This is the foot of a palletizing arm, bolted to a concrete floor within 1000 x 850 mm; we need 300 a year. Measured from the floor and the waist axis, the waist reducer sits at 230 mm height, with a 480 flange, a 420 pilot and eighteen M16 screws on a 450 circle. Its underside reaches down to 140, and a 54 mm cable bundle needs a slack loop below it. The cables leave through a rear opening of 308 x 118, centred 100 high and 486 behind the axis, whose wiring space must stay dry in dusty, splashed surroundings. A stop lever turns on a 40 mm pin 382 behind the axis, seated 203 high, and strikes the base 60 from that pin with 55 kN. The arm brings about 15 kN m of standing overturning moment and 9.8 kN m of peak waist torque.

The base must join a round reducer to a square floor pattern and house the cables. A steel sand casting does this in one piece, and 300 a year carries its pattern and core.

A hollow bell, about 22 mm thick near the bottom, spreads into a 730 mm square foot, 32 mm thick at its pads. Eight anchor holes of 26 all lie 400 from the axis. With the arm pointing straight away from it, the worst one is pulled by the standing moment with 15,000 x 0.40 / 0.64 = 9.4 kN, and peak torque shears each with 9.8 / (8 x 0.4) = 3.1 kN. The anchors pass through four machined pads, with the sole relieved between them, so only the pads need to be flat.

The core also forms the tunnel and rear connector box. A 12 mm cast wall shuts the box off from the bell, once a rubber grommet round the cables fills its one 72 mm bore. The plate over the rear opening has its eight M6 screws outside the gasket, and their holes, drilled 22 deep, run through a frame of 13 to 16 mm into the box. Dry threads would let splashes in past the gasket, so the screws go in with medium-strength liquid thread locker all round their threads, which seals them and still lets a hand key undo them. Whenever the plate has been off, the threads are cleaned and get fresh locker. Two cast blocks take the lever's blow, and the roof is 29 mm thick under them. Faces carry 4 mm of stock for milling.

CAD program (CadQuery, mm):

```python
"""Base."""

import math
import cadquery as cq

DRAFT, STOCK, LEAD_IN = 1.5, 4, 1
PITCH = {3: 0.5, 4: 0.7, 5: 0.8, 6: 1, 8: 1.25, 10: 1.5, 12: 1.75, 16: 2}                    # ISO 261 coarse
TAP_DRILL = {3: 2.5, 4: 3.3, 5: 4.2, 6: 5, 8: 6.8, 10: 8.5, 12: 10.2, 16: 14}
TOOLING_D = 6.6
MASTER_D = 8                                     # a pin of this size passes through two holes, one on each side of a main axis, only at its zero
BUFFER_CUP = (44, 36, 3, 12)
J1_FLANGE = 480
J1_PCD = 450
J1_BOLTS = 18
J1_PILOT = 420
FOOT, FOOT_T, FOOT_NOTCH, ANCHOR_D = 730, 32, 14, 26
SOLE_RELIEF, SOLE_PAD, EDGE_RELIEF = 3, 150, 8   # the base stands on four machined pads, and its edges are relieved between them
FLOOR_D, FLOOR_SEAT, FLOOR_PCD = 616, 9, 596     # the plate that shuts the bell from below, and on which the harness lies
HATCH_AT, HATCH_LEAN = (283, 102), 26            # a hand hole in the bell's +y side
BASE_TOP, CONE_FOOT_R = 230, 305
BOX_X, BOX_W, BOX_TOP, TUNNEL_W, TUNNEL_BLEND = 490, 380, 197, 300, 10
BOX_WINDOW, BOX_WINDOW_Z = (308, 118), 100
BULKHEAD, BULKHEAD_T, HARNESS_AT, HARNESS_BORE = 312, 12, (-50, 60), 72      # the wall that shuts the connector box off from the base's bell
GASKET_W = 12
GASKET_SEAT = 4.2
EARTH_AT, EARTH_FACE = (-60, 150), 326
STOP_PIVOT = (382, 0)
LEVER_T = 40
LEVER_HUB = 34
LEVER_REACH = 110
LEVER_TIP = 18
LEVER_SWING, LEVER_BUFFER = 27, 60
LEVER_PIN_D = 40
LEVER_PIN_DEEP = 45
BOX_ROOF, STOP_ROOF = 13, 29                     # the roof is thicker under the lever and its blocks
WAIST_MASTER, WAIST_DRAIN = (266, 118), 167      # the place of the waist's mastering holes; the height of its reducer's drain
SERVICE_COVER = (108, 132)
SERVICE_HOLE = (72, 96, 14)
SERVICE_SCREW_PITCH = (SERVICE_COVER[0] - 16, SERVICE_COVER[1] - 16)


def polar(r, angle):
    return (r * math.cos(math.radians(angle)), r * math.sin(math.radians(angle)))


def circle_of(d, count, start=0):
    """Places evenly spaced on a pitch circle."""
    return [polar(d / 2, start + 360 * k / count) for k in range(count)]


def grid_of(w, h, about=(0, 0)):
    return [(about[0] + i * w / 2, about[1] + j * h / 2) for i, j in ((-1, -1), (1, -1), (1, 1), (-1, 1))]


def rounded(*corners):
    """The corners (x, y, radius) of a counter-clockwise outline, as the centres and radii of their arcs; a hollow corner's radius is negative."""
    arcs = []
    for before, (x, y, r), after in zip(corners[-1:] + corners[:-1], corners, corners[1:] + corners[:1]):
        a = cq.Vector(x - before[0], y - before[1]).normalized()
        b = cq.Vector(after[0] - x, after[1] - y).normalized()
        turn = math.atan2(a.cross(b).z, a.dot(b))
        r = math.copysign(r, turn)
        centre = cq.Vector(x, y) - a * (r * math.tan(turn / 2)) + cq.Vector(-a.y, a.x) * r
        arcs.append((centre.x, centre.y, r))
    return arcs


def oblong(w, h, r, about=(0, 0)):
    return [(*p, r) for p in grid_of(w - 2 * r, h - 2 * r, about)]


def contour(arcs, inset=0.0, z=0.0):
    """The closed line round arcs (x, y, radius) and along their common tangents, drawn in by inset."""
    arcs = [(cq.Vector(x, y, z), r - inset) for x, y, r in arcs]
    if len(arcs) == 1:
        return cq.Wire.makeCircle(arcs[0][1], arcs[0][0], cq.Vector(0, 0, 1))
    normals = [math.atan2((q - p).y, (q - p).x) - math.acos((r - s) / (q - p).Length)
               for (p, r), (q, s) in zip(arcs, arcs[1:] + arcs[:1])]

    def on(k, angle):
        return arcs[k][0] + cq.Vector(math.cos(angle), math.sin(angle), 0) * arcs[k][1]

    edges = []
    for k, (_, r) in enumerate(arcs):
        start, end = normals[k - 1], normals[k]
        sweep = (end - start) % math.tau if r > 0 else -((start - end) % math.tau)
        edges += [cq.Edge.makeThreePointArc(on(k, start), on(k, start + sweep / 2), on(k, end)),
                  cq.Edge.makeLine(on(k, end), on((k + 1) % len(arcs), end))]
    return cq.Wire.assembleEdges(edges)


def drafted(arcs, low, high, parting=None, edges=(0, 0), draft=DRAFT, on=cq.Plane.XY()):
    """A cast body of that outline from low to high: widest at the parting, drafted away from it, its lower and upper edge rounded."""
    parting = low if parting is None else parting
    levels = sorted({low, high, min(max(parting, low), high)})
    widest = min(abs(z - parting) for z in levels)
    wires = [contour(arcs, (abs(z - parting) - widest) * math.tan(math.radians(draft)), z) for z in levels]
    body = cq.Workplane(obj=cq.Solid.makeLoft(wires, True))
    for r, end in zip(edges, ("<Z", ">Z")):
        if r:
            body = body.edges(end).fillet(r)
    return cq.Workplane(obj=body.val().moved(cq.Location(on)))


def prism(arcs, low, high, on=cq.Plane.XY(), inset=0.0):
    body = cq.Solid.extrudeLinear(contour(arcs, inset, low), [], cq.Vector(0, 0, high - low))
    return cq.Workplane(obj=body.moved(cq.Location(on)))


def turned(points):
    """A round piece about the z axis, from its half section (radius, z)."""
    return cq.Workplane("XZ").polyline(points).close().revolve(360, (0, 0, 0), (0, 1, 0))


def point_of(d):
    """Length of a drill's point."""
    return d / 2 / math.tan(math.radians(140 / 2))


def bored(places, section):
    """The room of a round tool at each of the places."""
    room = turned(section).val()
    return places.eachpoint(lambda loc: room.moved(loc), True)


def seat(places, d, depth):
    r = d / 2
    return bored(places, [(0, -depth), (r, -depth), (r, -LEAD_IN), (r + LEAD_IN, 0), (0, 0)])


def drilled(places, d, depth):
    return bored(places, [(0, -depth - point_of(d)), (d / 2, -depth), (d / 2, 0), (0, 0)])


def tapped(places, m, depth, over=0):
    core, deep = TAP_DRILL[m] / 2, depth + 3 * PITCH[m]
    return bored(places, [(0, -deep - point_of(2 * core)), (core, -deep), (core, -depth), (m / 2, -depth), (m / 2, over), (0, over)])


def reamed(places, d, depth):
    core, deep = d / 2 - 0.1, depth + 0.5
    return bored(places, [(0, -deep - point_of(2 * core)), (core, -deep), (core, -depth), (d / 2, -depth), (d / 2, -0.5), (d / 2 + 0.5, 0), (0, 0)])


def level(z):
    return cq.Workplane("XY", origin=(0, 0, z))


MILL_R = 10
YZ = cq.Plane.YZ()
ANCHORS = [(i * a, j * b) for i in (-1, 1) for j in (-1, 1) for a, b in ((320, 240), (240, 320))]      # eight M24 anchors
BOX_SCREWS = [(y, BOX_WINDOW_Z + way * 77) for y in (-159, -53, 53, 159) for way in (-1, 1)]
BOX_FACE, STOP_SEAT, MASTER_TOP = BOX_X - 4, BOX_TOP + 6, BOX_TOP + 48
SOLE_PADS = grid_of(FOOT - SOLE_PAD - 8, FOOT - SOLE_PAD - 8)
HATCH = cq.Plane((0, *HATCH_AT), (0, *polar(1, 90 + HATCH_LEAN)), (0, *polar(1, HATCH_LEAN)))
FLOOR_SCREWS = circle_of(FLOOR_PCD, 6, 30)
LEVER_TAPER = math.degrees(math.asin((LEVER_HUB - LEVER_TIP) / LEVER_REACH))


def stop_frame(way):
    """At the foot of a block that stops the waist's lever: x along the lever's flank at the end of its swing, y toward it from the block's face."""
    along = cq.Vector(*polar(1, 180 - way * (LEVER_SWING - LEVER_TAPER)), 0)
    lever = cq.Plane((*STOP_PIVOT, BOX_TOP - 6), along, (0, 0, 1))
    return cq.Plane(lever.toWorldCoords((LEVER_BUFFER, -way * (LEVER_HUB + BUFFER_CUP[3] - 0.2), 0)), along * way, (0, 0, 1))


STOP_BLOCK, STOP_FRAMES = (60, 44, 56), [stop_frame(way) for way in (-1, 1)]
STOP_FACES = [cq.Plane(cq.Location(f) * cq.Location((0, 0, 0), (1, 0, 0), 1 - 90) * cq.Location((0, BOX_TOP - 6 - STOP_SEAT - LEVER_T / 2, 0)))
              for f in STOP_FRAMES]


def base_bodies():
    half, notch = FOOT / 2, FOOT / 2 - FOOT_NOTCH
    quarter = [(half, -190, 12), (notch, -165, 12), (notch, 165, 12), (half, 190, 12), (half, half - 50, 40), (half - 50, half, 40)]
    outline = [(x * c - y * s, x * s + y * c, r) for c, s in ((1, 0), (0, 1), (-1, 0), (0, -1)) for x, y, r in quarter]
    foot = drafted(rounded(*outline), SOLE_RELIEF, FOOT_T, edges=(0, 4))

    profile = (
        cq.Workplane()
        .moveTo(J1_FLANGE / 2 + 2, 196)
        .lineTo(J1_FLANGE / 2, BASE_TOP + STOCK)
        .lineTo(0, BASE_TOP + STOCK)
        .lineTo(0, 10)
        .lineTo(CONE_FOOT_R + 2, 10)
        .lineTo(CONE_FOOT_R, 50)
        .radiusArc((J1_FLANGE / 2 + 2, 196), 420)
        .close()
    )
    half_section = (
        cq.Sketch()
        .face(profile.val())
        .vertices(cq.selectors.BoxSelector((200, FOOT_T, -1), (400, BOX_TOP, 1)))
        .fillet(30)
    )
    cone = cq.Workplane("XZ").placeSketch(half_section).revolve(360, (0, 0, 0), (0, 1, 0))

    tunnel = [(100, -TUNNEL_W / 2, 12), (335, -TUNNEL_W / 2, 20), (375, -BOX_W / 2, 16), (BOX_X, -BOX_W / 2, 8)]
    box = drafted(rounded(*tunnel, *[(x, -y, r) for x, y, r in tunnel[::-1]]), SOLE_RELIEF, BOX_TOP, edges=(0, 5), draft=1)
    # the blend runs where the tunnel's walls and roof leave the cone
    leaving = cq.selectors.BoxSelector((180, -TUNNEL_W / 2 - 5, 9), (280, TUNNEL_W / 2 + 5, BOX_TOP + 0.5), boundingbox=True)
    bell = cone.union(box).edges(leaving).fillet(TUNNEL_BLEND)
    return foot, bell


def base_room():
    """The core: inside the cone, the tunnel and the connector box."""
    bell = turned([(0, -40), (CONE_FOOT_R - 21, -40), (CONE_FOOT_R - 20, SOLE_RELIEF), (CONE_FOOT_R - 22, 48), (252, 105), (231, 165), (226, 184),
                   (J1_PILOT / 2 - STOCK, 194), (J1_PILOT / 2 - STOCK - 1, BASE_TOP + 40), (0, BASE_TOP + 40)])
    inner = [(150, -TUNNEL_W / 2 + 15, 10), (340, -TUNNEL_W / 2 + 15, 20), (380, -BOX_W / 2 + 16, 14), (BOX_X - 17, -BOX_W / 2 + 16, 8)]
    tunnel = (
        drafted(rounded(*inner, *[(x, -y, r) for x, y, r in inner[::-1]]), 14, BOX_TOP - BOX_ROOF, edges=(3, 3), draft=1)
        .cut(prism(oblong(BOX_W, 2 * BOX_TOP, 5, (0, BOX_WINDOW_Z)), BULKHEAD - BULKHEAD_T, BULKHEAD, YZ))
        .cut(drafted([(*EARTH_AT, 13)], BULKHEAD - 1, EARTH_FACE, on=YZ))
        .cut(drafted([(*STOP_PIVOT, 36)], STOP_SEAT - LEVER_PIN_DEEP - 10, BOX_TOP, BOX_TOP, (6, 0)))
        .cut(drafted(oblong(136, 240, 30, (STOP_PIVOT[0] - 14, 0)), BOX_TOP - STOP_ROOF, BOX_TOP, BOX_TOP, (8, 0)))
    )
    opening = oblong(*BOX_WINDOW, 12, (0, BOX_WINDOW_Z))
    rear = drafted(oblong(60, BOX_W + 30, 8, (BOX_X + 26, 0)), -20, BOX_TOP + 15, SOLE_RELIEF, draft=1).union(
        cq.Workplane(origin=(BOX_X - 4, -BOX_W / 2 - 5, -2)).box(20, BOX_W + 10, BOX_TOP + 10, centered=False))
    return (
        bell.union(tunnel)
        .union(prism(opening, BOX_X - 30, BOX_X + 10, YZ))
        .union(prism(opening, BOX_FACE - GASKET_SEAT, BOX_X + 10, YZ, -GASKET_W))
        .union(prism([(*HARNESS_AT, HARNESS_BORE / 2)], BULKHEAD - BULKHEAD_T - 5, BULKHEAD + 5, YZ))
        .union(prism(oblong(*SERVICE_HOLE), -45, 0, HATCH))
        .union(rear)
    )


def base_outside():
    foot, bell = base_bodies()
    base = foot.union(bell)
    base = base.union(drafted(oblong(40, BOX_W + 30, 8, (FOOT / 2 - 21, 0)), SOLE_RELIEF, FOOT_T - 1, edges=(0, 3)))
    edge = drafted(oblong(30, 162, 4, (FOOT_NOTCH + 12 - FOOT / 2, 0)), SOLE_RELIEF, FOOT_T - 1, edges=(0, 3))
    for a in (-90, 0, 90):
        base = base.union(edge.rotate((0, 0, 0), (0, 0, 1), a))
    for frame in STOP_FRAMES:
        base = base.union(drafted(oblong(*STOP_BLOCK[:2], 5, (0, -STOP_BLOCK[1] / 2)), 0, STOP_BLOCK[2], edges=(0, 2), draft=1, on=frame))
    base = base.union(drafted([(*STOP_PIVOT, LEVER_HUB)], BOX_TOP - 6, STOP_SEAT + STOCK))
    base = base.union(drafted(oblong(SERVICE_COVER[1] + 12, 110, 6, (0, 258)), FOOT_T - 4, 156).cut(prism(oblong(200, 200, 5), 0, 100, HATCH)))
    base = base.union(drafted([(*WAIST_MASTER, 12)], BOX_TOP - 6, MASTER_TOP, edges=(0, 2)))
    for p in SOLE_PADS:
        base = base.union(drafted(oblong(SOLE_PAD, SOLE_PAD, 66, p), -STOCK, SOLE_RELIEF, SOLE_RELIEF))
    return base


base = base_outside().cut(base_room())

# sole
base = base.cut(level(-STOCK - 1).pushPoints(SOLE_PADS).rect(SOLE_PAD + 4, SOLE_PAD + 4).extrude(STOCK + 1).edges("|Z").fillet(MILL_R))

# edge relief
relief = level(SOLE_RELIEF - 1)
relief_deep = EDGE_RELIEF - SOLE_RELIEF + 1
base = base.cut(relief.pushPoints([(0, 8 - FOOT / 2), (0, FOOT / 2 - 8)]).rect(360, 44).extrude(relief_deep).edges("|Z").fillet(MILL_R))
base = base.cut(level(SOLE_RELIEF - 1).center(8 - FOOT / 2, 0).rect(44, 360).extrude(relief_deep).edges("|Z").fillet(MILL_R))

# floor plate seat and screws
base = base.cut(level(SOLE_RELIEF - 1).circle(FLOOR_D / 2 + 2).circle(FLOOR_D / 2 - 30).extrude(FLOOR_SEAT - SOLE_RELIEF + 1))
base = base.cut(tapped(cq.Workplane(cq.Plane((0, 0, FLOOR_SEAT), (1, 0, 0), (0, 0, -1))).pushPoints(FLOOR_SCREWS), 6, 16))

# hatch screws
base = base.cut(tapped(cq.Workplane(HATCH).pushPoints(grid_of(*SERVICE_SCREW_PITCH)), 5, 17))

# reducer face, pilot and screws
base = base.cut(level(BASE_TOP).circle(J1_FLANGE / 2 + 3).circle(J1_PILOT / 2 - 10).extrude(STOCK + 2))
base = base.cut(seat(level(BASE_TOP).pushPoints([(0, 0)]), J1_PILOT, 42))
base = base.cut(tapped(level(BASE_TOP).pushPoints(circle_of(J1_PCD, J1_BOLTS, 5)), 16, 27))

# stop lever seat, lever pin bore and buffer studs
base = base.cut(level(STOP_SEAT).pushPoints([STOP_PIVOT]).circle(LEVER_HUB + 2).extrude(STOCK + 2))
base = base.cut(seat(level(STOP_SEAT).pushPoints([STOP_PIVOT]), LEVER_PIN_D, LEVER_PIN_DEEP))
for face in STOP_FACES:
    base = base.cut(tapped(cq.Workplane(face).pushPoints([(0, 0)]), 8, 14))

# mastering hole
base = base.cut(reamed(level(MASTER_TOP).pushPoints([WAIST_MASTER]), MASTER_D, 20))

# drain hole
base = base.cut(drilled(cq.Workplane("ZX", origin=(0, 262, 0)).pushPoints([(WAIST_DRAIN, 0)]), 14, 36))

# anchor holes and floor dowels
base = base.cut(level(-2).pushPoints(ANCHORS).circle(ANCHOR_D / 2).extrude(FOOT_T + 2))
base = base.cut(reamed(level(FOOT_T).pushPoints([(-330, 0), (0, 330)]), 20, FOOT_T + 1))

# connector plate screws: they open into the box, and thread locker seals them
base = base.cut(tapped(cq.Workplane("YZ", origin=(BOX_FACE, 0, 0)).pushPoints(BOX_SCREWS), 6, 19, 1))

# earth screw
base = base.cut(tapped(cq.Workplane("YZ", origin=(EARTH_FACE, 0, 0)).pushPoints([EARTH_AT]), 6, 12, 1))

# holes by which the casting is screwed to the machine's table, and hung for painting
base = base.cut(drilled(level(BASE_TOP).pushPoints(circle_of(J1_PCD, J1_BOLTS // 2, 5)), TOOLING_D, 66))

result = base
```
